A rover's drill column is held at two heights by a block screwed to an arm. Each seat is narrow and can rock when the vehicle lurches sideways. Please design a piece, joined permanently to the block, that widens the seat. Two a year.

Take the centre of the block's seating face as zero. The block is 25.4 mm wide, 70 mm high and 41 mm deep, and its own screws lie on its vertical centreline. The arm runs on to the right, flat and flush with that face, as far as 69 mm. It has M6 threads 29.7 mm to the right, at 10 and 42 mm below zero. Screws go in from the drill's side.

The seat takes a twist of 14 N m about the vertical. Block and column are anodised aluminium, in dust and sun.

A flat plate on the block's side does this: it lies flush with the seating face and is welded along the block before both are anodised. I cut it by laser from 4.76 mm 6061, the block's own kind of alloy, so it welds and colours alike.

It is 34 mm wide, so the seat grows from 25 to 59 mm. With its screws, the lever against twist rises from 12.7 mm to 42.4 mm, measured from the block's far edge. 14 N m then pulls with about 330 N.

That force acts 17 mm from the weld. The plate reaches 27 mm below the block, so only 45 mm of its 72 mm height is welded. Over those 45 mm the bending stress is 5.6 N m / 170 mm³ = 33 MPa, still low enough for metal softened by welding.

Two 6.6 mm holes match the arm's threads and leave a little room for alignment. The outer corners are rounded to 3 mm; the welded edge stays straight.

The part in build123d (millimetres):

```python
"""Column plate. In a block's axes, with y downward."""

from build123d import *

PLATE_5 = 4.76
INCH = 25.4
CLEAR = {3: 3.4, 4: 4.5, 5: 5.5, 6: 6.6, 8: 9}
BLOCK_W = INCH
COLUMN_PLATE, COLUMN_PLATE_DROP, COLUMN_PLATE_SCREW = (34, 72), 26, 16  # it widens a block's seat on its arm
COLUMN_PLATE_HOLES = [((BLOCK_W + COLUMN_PLATE[0]) / 2, COLUMN_PLATE_DROP + side * COLUMN_PLATE_SCREW) for side in (1, -1)]  # across, down
TOP = (Align.CENTER, Align.CENTER, Align.MAX)


def outline(points, plane=Plane.XY):
    """A closed outline; a third number rounds that corner."""
    with BuildSketch(plane) as sketch:
        Polygon(*[p[:2] for p in points], align=None)
        for p in points:
            if len(p) > 2:
                fillet(sketch.vertices().sort_by_distance(p[:2])[0], p[2])
    return sketch.sketch


def drill(d, depth, places):
    with Locations(*places):
        Cylinder(d / 2, depth, align=TOP, mode=Mode.SUBTRACT)


(w, h), x = COLUMN_PLATE, BLOCK_W / 2
with BuildPart() as plate:
    extrude(outline([(x, COLUMN_PLATE_DROP - h / 2), (x + w, COLUMN_PLATE_DROP - h / 2, 3), (x + w, COLUMN_PLATE_DROP + h / 2, 3), (x, COLUMN_PLATE_DROP + h / 2)]), -PLATE_5)
    drill(CLEAR[6], PLATE_5, COLUMN_PLATE_HOLES)

result = plate.part
```
